A small ball bearing at the end of a slowly turning shaft has to be kept on its journal by a nut that turns with it. Counting outward from the bearing's outer face, the shaft's M5 × 0.5 thread is 2 mm long, and the surrounding plate ends level with it. The plate has a round recess 13 mm across whose floor lies 0.2 mm below the bearing's face. The bearing's inner ring measures 5 to 6.3 mm; its shield and outer ring stand still and must not be touched. Nothing may stick out of the recess, so the tool has to work from the open face. There is no thrust beyond the clamping itself. The stage is used in clean rooms and holds two of these bearings, which makes 240 nuts a year.

With only 2 mm of depth there is no room for a hexagon and a spanner round it, so this is a flat round nut driven from its face.

It is turned and tapped from 303 stainless bar, 12.2 mm across and 2 mm thick. That leaves 0.4 mm all round in the recess, and the outer face ends flush with the plate.

On the bearing side a collar 6.2 mm across and 0.3 mm high touches the inner ring alone; the rest of the nut passes 0.3 mm above the outer ring. Three 1.6 mm holes, 120° apart on a 9.2 mm circle, take a pin spanner. They are drilled in a jig after parting off. The holes go right through, and the bearing's outer ring lies 2 mm below the nut's outer face, so the spanner's pins may be no longer than 1.7 mm.

A trace of low-outgassing thread locker on the shaft's thread keeps the nut from working loose; none may run into the bearing.

The part in CadQuery (millimetres):

```python
"""Ring nut."""

import cadquery as cq

LEAD_IN = 0.3
BEARING_BORE = 5
NUT_D = 12.2
NUT_T = 2
NUT_HOLE_R = 4.6

result = (
    cq.Workplane("XY")
    .circle(6.2 / 2)
    .extrude(LEAD_IN)
    .faces(">Z")
    .workplane()
    .circle(NUT_D / 2)
    .extrude(NUT_T - LEAD_IN)
    .faces(">Z")
    .workplane()
    .hole(BEARING_BORE)  # M5 x 0.5
    .polarArray(NUT_HOLE_R, 0, 360, 3)
    .hole(1.6)
)
```
